- One of two gripper fingers that must hold glassware and odd shapes without point loads. 4,000 a year.
- Datum: the corner between the finger's flat root and its inner, gripping face. First number outward from that face, second toward the tip.
- The root stands on a block. A cheek lies against the finger's front, 13 mm from its middle plane, with holes for three 2.9 mm tapping screws at (4.5, 4.5), (34.5, 4.5) and (34.5, 38). The screws reach 17 mm into the finger.
- A rubber pad, 25 mm wide and 113 mm long, is glued to the inner face from 11 mm above the root.
- Grip 70 N, 140 N at peak, anywhere on the pad.
- Dry rooms, wiped with alcohol.

A stiff finger touches a beaker along one line. I want one that bends round it without extra joints: a slim wedge whose inner and outer skins are tied by slanting ribs. When the inner skin is pushed in, the ribs carry the tip toward the object.

TPU is tough and elastic enough for that, and one moulding does it all.

The finger is 26 mm wide and 124 mm long, and tapers to 3.5 mm at the tip. Sixteen slots, 3.2 mm wide and slanted at 40°, leave ribs about 1.5 mm thick in the middle. The skins are 1.8 mm. Slots and outside have about half a degree of draft from the middle plane, where the mould parts.

The slots stop short of the screws, so the root stays solid where it is held. The screw holes are 2.1 mm at their narrowest, for 2.9 mm threads to bite. How far the finger bends at 140 N is to be tested.

The part in CadQuery (millimetres):

```python
"""Finger, drawn where it stands on the open hand: y runs outward, z toward the tip, and x = 0 is the middle plane. The brief's datum lies at y = 41.5, z = 89."""

import math
import cadquery as cq

STROKE = 40
FINGER_W = 26
FINGER_ROOT = 89
FINGER_TIP = 213
PAD_T = 1.5
FINGER_BACK = [(80, FINGER_ROOT), (78, 120), (81, 127), (76, 136), (65, 168), (45, FINGER_TIP)]
FINGER_SCREWS = [(76, 93.5), (46, 93.5), (76, 127)]
FIN_ANGLE, FIN_PITCH, FIN_SLOT = 40, 6.2, 3.2


def polar(radius, angle):
    return radius * math.cos(math.radians(angle)), radius * math.sin(math.radians(angle))


def slope(u, v, first, second):
    """Distance to the line through two points; the body lies on its left."""
    du, dv = second[0] - first[0], second[1] - first[1]
    return ((u - first[0]) * dv - (v - first[1]) * du) / math.hypot(du, dv)


def fin_slots():
    """The ends of the slots between a finger's slanting ribs."""
    way, edge = polar(1, -FIN_ANGLE), FIN_SLOT / 2 + 1.8
    back = list(zip(FINGER_BACK, FINGER_BACK[1:]))

    def clear(y, z):
        walls = [-slope(y, z, a, b) for a, b in back if a[1] <= z <= b[1]]
        return min(z - FINGER_ROOT, *walls, *(math.dist((y, z), at) - 1.4 for at in FINGER_SCREWS)) > edge

    for k in range(16):
        start, length = (STROKE + PAD_T + edge, 106 + k * FIN_PITCH), 1
        while clear(*(s + (length + 0.5) * w for s, w in zip(start, way))):
            length += 0.5
        yield start, tuple(s + length * w for s, w in zip(start, way))


inner = STROKE + PAD_T
half_w = FINGER_W / 2

# One half, narrowing from the middle plane to its side
outline = cq.Wire.makePolygon(
    [cq.Vector(0, y, z) for y, z in [(inner, FINGER_TIP), (inner, FINGER_ROOT), *FINGER_BACK]],
    close=True,
)
side = outline.offset2D(-half_w * math.tan(math.radians(0.55)), "intersection")[0]
side = side.moved(cq.Location((half_w, 0, 0)))
finger = cq.Workplane(obj=cq.Solid.makeLoft([outline, side], True))

# The slots widen toward the side
wide_slot = FIN_SLOT + 2 * half_w * math.tan(math.radians(0.6))
for start, end in fin_slots():
    y, z = ((a + b) / 2 for a, b in zip(start, end))
    length = math.dist(start, end)
    plane = cq.Plane(
        origin=(0, y, z),
        xDir=(0, end[0] - start[0], end[1] - start[1]),
        normal=(1, 0, 0),
    )
    slot = (
        cq.Workplane(plane)
        .slot2D(length + FIN_SLOT, FIN_SLOT)
        .workplane(offset=half_w)
        .slot2D(length + wide_slot, wide_slot)
        .loft(ruled=True)
    )
    finger = finger.cut(slot)

finger = finger.mirror("YZ", union=True)

# Screw holes, drafted from the middle plane
for y, z in FINGER_SCREWS:
    screw = (
        cq.Workplane("XY", origin=(0, y, z))
        .polyline([(-14, 0), (-14, 1.2), (0, 1.05), (14, 1.2), (14, 0)])
        .close()
        .revolve(360, (0, 0), (1, 0))
    )
    finger = finger.cut(screw)

result = finger
```
